The hub is the housing of the joint on which a glass lifter's frame turns under its yoke. It is screwed to the frame and turns with it, round a spindle that is fixed in the yoke. Datum is the underside of the frame's 7.9 mm deck plate, which has a 96.4 mm hole and eight M8 threads on a 120 mm circle.

Inside run two taper roller bearings 30208 (40 x 80 x 19.75, outer rings 16 mm wide), back to back. The backs of their inner rings lie 3 and 63 mm below the datum. A 60 x 80 x 8 lip seal closes the top and an 80 x 10 pressed cap the bottom. The yoke turns 4 mm above the deck, so nothing may stand above the deck's top face. The glass is 100 mm below the datum; stay 15 mm clear of it.

Flat, the spindle pulls the hub upward with 4.4 kN. Upright, 3.4 kN acts crosswise, 90 mm below the datum. 300 a year.

The spindle pulls up, so I put the flange under the deck: the load presses it home and the screws carry only the upright moment. That is 3.4 kN x 90 mm = 306 N m, about 1.3 kN on the worst of eight M8 screws.

Bearings, seal and cap are all 80 mm outside, so one bore size, 79.96 mm, serves from both ends. Between them a 70 mm bore leaves a shoulder from 22.75 to 43.25 mm below the datum, which sets the two outer rings. The body is 96 mm outside, an 8 mm wall, and its 7.5 mm spigot centres it in the deck without standing above it. It ends 80 mm down, 20 mm off the glass.

The flange is 138 mm across and 12 mm thick, with 9 mm clearance holes. I turn it from S355 hollow bar in two set-ups and drill the flange in a jig. At 300 a year a casting pattern would save little, since every working face is machined anyway.

CAD program (CadQuery, mm):

```python
"""Hub."""

import math
import cadquery as cq

CLEAR = {3: 3.2, 4: 4.5, 5: 5.5, 6: 6.6, 8: 9}
TUBE = 50
FRAME_Z = 75
FRAME_TOP = FRAME_Z + TUBE / 2
HUB_D, HUB_FLANGE, HUB_FLANGE_T, HUB_ABOVE, HUB_BELOW, HUB_SHOULDER, HUB_PCD, HUB_BOLTS = 96, 138, 12, 7.5, 80, 70, 120, 8
BEARING_T = 19.75
CONE_LOW, CONE_HIGH = 37, 97  # backs of the two inner rings
HUB_SEAT = 79.96


def polar(r, degrees):
    return r * math.cos(math.radians(degrees)), r * math.sin(math.radians(degrees))


HUB_SCREWS = [polar(HUB_PCD / 2, 360 / HUB_BOLTS * (k + 0.5)) for k in range(HUB_BOLTS)]
CUP_LOW, CUP_HIGH = CONE_LOW + BEARING_T - FRAME_TOP, CONE_HIGH - BEARING_T - FRAME_TOP  # the hub's two shoulders

hub = (
    cq.Workplane("XY", origin=(0, 0, HUB_ABOVE))
    .circle(HUB_D / 2)
    .extrude(-(HUB_ABOVE + HUB_BELOW))
    .union(cq.Workplane("XY").circle(HUB_FLANGE / 2).extrude(-HUB_FLANGE_T))
    .pushPoints([(0, 0)])
    .hole(HUB_SHOULDER)
    .cut(cq.Workplane("XY", origin=(0, 0, CUP_HIGH)).circle(HUB_SEAT / 2).extrude(HUB_BELOW))
    .cut(cq.Workplane("XY", origin=(0, 0, CUP_LOW)).circle(HUB_SEAT / 2).extrude(-HUB_BELOW))
)
flange_rims = hub.edges("%CIRCLE").edges(cq.selectors.RadiusNthSelector(-1))
hub = hub.faces("<Z or >Z").edges("%CIRCLE").add(flange_rims).chamfer(1)
hub = hub.pushPoints(HUB_SCREWS).hole(CLEAR[8])

result = hub
```
